Inside the drum of a robot's pedestal, a bundle of cables in a 31 mm steel guard spring rolls back and forth as the robot turns; its upper run needs a support to sag on. All positions are from the waist axis and the floor: the run's middle is at radius 135 mm with its underside at 184.5 mm, and it needs support from about 0° to 135°. Three lugs on a column of 84 mm radius offer M5 threads at radius 98 mm, at 10°, 65° and 120°, with their tops at 171 mm. A 14 mm pipe passes at 135° with its top at 170 mm, and the support must go in from above through a rim of 160 mm radius. The steel bracket that holds the run's end turns with the robot and sweeps over this whole stretch, between radii 114 and 156 mm, with its lower edge at 179 mm. It bears only the bundle's weight, in a dry but dusty space, and 300 are needed each year.

Where the guard spring sags, it slides on this piece as the waist turns, so low friction matters more than strength. Acetal gives that without grease, and a flat shape can be laser cut from 5 mm sheet.

It is a ring segment from radius 88 to 156 mm. That leaves 4 mm to the column and 4 mm to the rim on the way in, and it carries the full width of the spring, which lies between 119.5 and 150.5 mm. The segment runs from −5° to 140°, a little past the supported stretch, and its corners are rounded to 8 mm.

With the underside on the lugs at 171 mm, the top is at 176 mm. The run hangs 8.5 mm above it and touches only when it sags. The turning bracket passes 3 mm above the sheet, which therefore must lie flat and be no thicker. The three screws at radius 98 mm stay inside the spring's path.

CAD program (build123d, mm):

```python
"""Harness shelf. The z axis is the waist axis; z = 0 is the underside, 171 above the floor."""

import math
from build123d import *

CLEAR = {3: 3.4, 4: 4.5, 5: 5.5, 6: 6.6, 8: 9, 10: 11, 12: 13.5}
SHELF_R = (88, 156)
SHELF_SPAN = (-5, 140)
SHELF_T = 5
SHELF_SCREWS = (98, (10, 65, 120))  # radius and angles


def polar(r, angle):
    return r * math.cos(math.radians(angle)), r * math.sin(math.radians(angle))


def sector(plane, inner, outer, start, end):
    """Part of a ring, between two angles."""
    with BuildSketch(plane) as sketch:
        Circle(outer)
        Circle(inner, mode=Mode.SUBTRACT)
        Polygon((0, 0), *[polar(2 * outer, start + (end - start) * k / 3) for k in range(4)], align=None, mode=Mode.INTERSECT)
    return sketch.sketch


def machine(features):
    for feature in features.values():
        feature.cut()


SHELF_LUGS = [polar(SHELF_SCREWS[0], angle) for angle in SHELF_SCREWS[1]]


def clearances(points, m):
    with Locations(*points):
        Circle(CLEAR[m] / 2, mode=Mode.SUBTRACT)


def shelf_sketch():
    with BuildSketch() as sketch:
        add(sector(Plane.XY, *SHELF_R, *SHELF_SPAN))
        fillet(sketch.vertices(), 8)
        clearances(SHELF_LUGS, 5)
    return sketch.sketch


sketch = shelf_sketch()
taps = {}
t = SHELF_T

with BuildPart() as piece:
    extrude(sketch, t)
    machine(taps)

result = piece.part
```
